- A shelf for the power electronics inside a mobile robot's housing; 20 a year.
- Datum: the shelf's middle, x backward, y sideways, heights from the rails' top.
- It stands on two rails with M5 threads at x = ±90, y = ±196.
- Eleven units, 4.5 kg in all and up to 70 mm tall, have M4 threads in their undersides at: (±65, 93), (±65, 147), (-94, -33), (-10, 57), (21, -40), (91, 60), (-98, -98), (-68, -66), (-98, -154), (-68, -122), (-45, -147), (-43, -77), (-20, -152), (-18, -72), (5, -152), (7, -72), (30, -147), (32, -77), (55, -152), (63, -72), (86, -152), (98, -72).
- A pedestal stands at x = -116; leads drop behind x = 120.
- It must lift out with all units wired and mounted. Humid air.

The shelf is one folded sheet in the shape of a hat: a flat top, two legs and two outward feet. The feet put the four M5 screws where a driver reaches them from above, so the loaded shelf comes out as one unit.

The top is 220 mm long, which fits between pedestal and leads, and stands 132 mm above the rails. The legs are 356 mm apart over their outsides. In 1.9 mm steel, 45 N spread over that span bends the top by about 1 mm, even if the legs gave it no stiffness.

All 24 unit holes are plain 4.5 mm clearance holes. The screws go up from below into the units' own threads while the shelf is on the bench, so it needs no nuts. Galvanised sheet needs no paint after cutting and folding. Hands lift the loaded shelf by its cut edges. Left square, these would be sharp, so the outline is broken by 0.3 mm on both faces; the screw holes, too small for a finger, stay square.

CAD program (build123d, mm):

```python
"""Rear shelf. z runs up from the floor; the rails' top is at z = 260."""

from build123d import *

T_SHELF = 1.9
PANEL_BEND = 2
EDGE_BREAK = 0.3  # hands lift the loaded shelf by its outline
CLEARANCE = {2.5: 2.9, 3: 3.4, 4: 4.5, 5: 5.5, 6: 6.6, 8: 9, 10: 11}
FRAME_TOP = 260
PEDESTAL_Y = 178
SHELF_L = 220
SHELF_FOOT_Y = 208
SHELF_SCREWS = (180, 196)
REAR_SHELF_Z = 392
REAR_UNITS = {
    "Arm supply": ((200, 84, 60), (0, 120)),
    "Vision computer": ((104, 110, 70), (-52, 12)),
    "Wheel driver": ((90, 120, 45), (56, 10)),
    "Contactor A": ((50, 52, 70), (-83, -82)),
    "Contactor B": ((50, 52, 70), (-83, -138)),
    "Main fuse": ((22, 90, 34), (-44, -112)),
    "Minus bar": ((22, 100, 30), (-19, -112)),
    "Tap fuses": ((22, 100, 40), (6, -112)),
    "Charge diode": ((22, 90, 30), (31, -112)),
    "Network switch": ((28, 100, 56), (59, -112)),
    "Computer supply": ((32, 100, 40), (92, -112)),
}


class R(float):
    """Marks a corner of an outline as rounded; a plain third number chamfers it."""


UP = (0, 0, 1)
DOWN = (0, 0, -1)


def corners(x, y, at=(0, 0)):
    return [(at[0] + i * x / 2, at[1] + j * y / 2) for i in (-1, 1) for j in (-1, 1)]


def outline(points, plane=Plane.XY):
    """A sketch through (u, v), (u, v, chamfer) and (u, v, R(radius))."""
    with BuildSketch(plane) as sketch:
        Polygon(*[p[:2] for p in points], align=None)
        for u, v, *corner in points:
            if corner:
                vertex = sketch.vertices().sort_by_distance((u, v, 0))[0]
                (fillet if isinstance(corner[0], R) else chamfer)(vertex, float(corner[0]))
    return sketch.sketch


def inset(points, by):
    """The open line that runs so far to the right of the given one."""
    ways = [(Vector(*b) - Vector(*a)).normalized() for a, b in zip(points, points[1:])]
    rights = [Vector(w.Y, -w.X) for w in ways]
    moved = [Vector(*p) + (a + b) * (by / (1 + a.dot(b))) for p, a, b in zip(points, [rights[0], *rights], [*rights, rights[-1]])]
    return [(p.X, p.Y) for p in moved]


def folded(points, t, radius, plane):
    """The section of a folded sheet. The points are the corners of one face; the metal lies to their right."""
    back = inset(points, t)
    turns_right = [(b[0] - a[0]) * (c[1] - b[1]) < (b[1] - a[1]) * (c[0] - b[0]) for a, b, c in zip(points, points[1:], points[2:])]
    near = [(*p, R(radius + t * right)) for p, right in zip(points[1:], turns_right)]
    far = [(*p, R(radius + t * (not right))) for p, right in zip(back[1:], turns_right)]
    return outline([points[0], *near, points[-1], back[-1], *far[::-1], back[0]], plane)


def level(spots, z):
    return [(x, y, z) for x, y in spots]


def pierce(spots, along, d, t):
    """Round holes through a sheet."""
    with Locations(*[Plane(at, z_dir=along) for at in spots]):
        Cylinder(d / 2, 2 * t + 1, mode=Mode.SUBTRACT)


def break_edges(sheet, t, size):
    """Chamfers a sheet's outline on both faces; its round holes stay square."""
    through = lambda edge: abs(edge.length - t) < 0.001
    rims = [face for face in sheet.faces().filter_by(GeomType.PLANE) if any(map(through, face.edges()))]
    chamfer([edge for face in rims for edge in face.edges() if not through(edge)], size)


SHELF_FEET = corners(SHELF_SCREWS[0], 2 * SHELF_SCREWS[1])


def hat(half, top, foot):
    return [(-foot, FRAME_TOP), (-half, FRAME_TOP), (-half, top), (half, top), (half, FRAME_TOP), (foot, FRAME_TOP)]


def unit_screws(size):
    """Where a unit is screwed down: four corners under a large one, two under a small one."""
    return corners(size[0] - 70, size[1] - 30) if size[0] >= 200 else corners(size[0] - 20, size[1] - 20)[::3]


REAR_SCREWS = [(at[0] + x, at[1] + y) for size, at in REAR_UNITS.values() for x, y in unit_screws(size)]


def shelf(z, spots, d):
    inside = hat(PEDESTAL_Y - T_SHELF, z - T_SHELF, SHELF_FOOT_Y)[::-1]
    extrude(folded(inside, T_SHELF, PANEL_BEND, Plane.YZ), SHELF_L / 2, both=True)
    pierce(level(SHELF_FEET, FRAME_TOP), UP, CLEARANCE[5], T_SHELF)
    pierce(level(spots, z), DOWN, d, T_SHELF)


with BuildPart() as part:
    shelf(REAR_SHELF_Z, REAR_SCREWS, CLEARANCE[4])
    break_edges(part, T_SHELF, EDGE_BREAK)

result = part.part
```
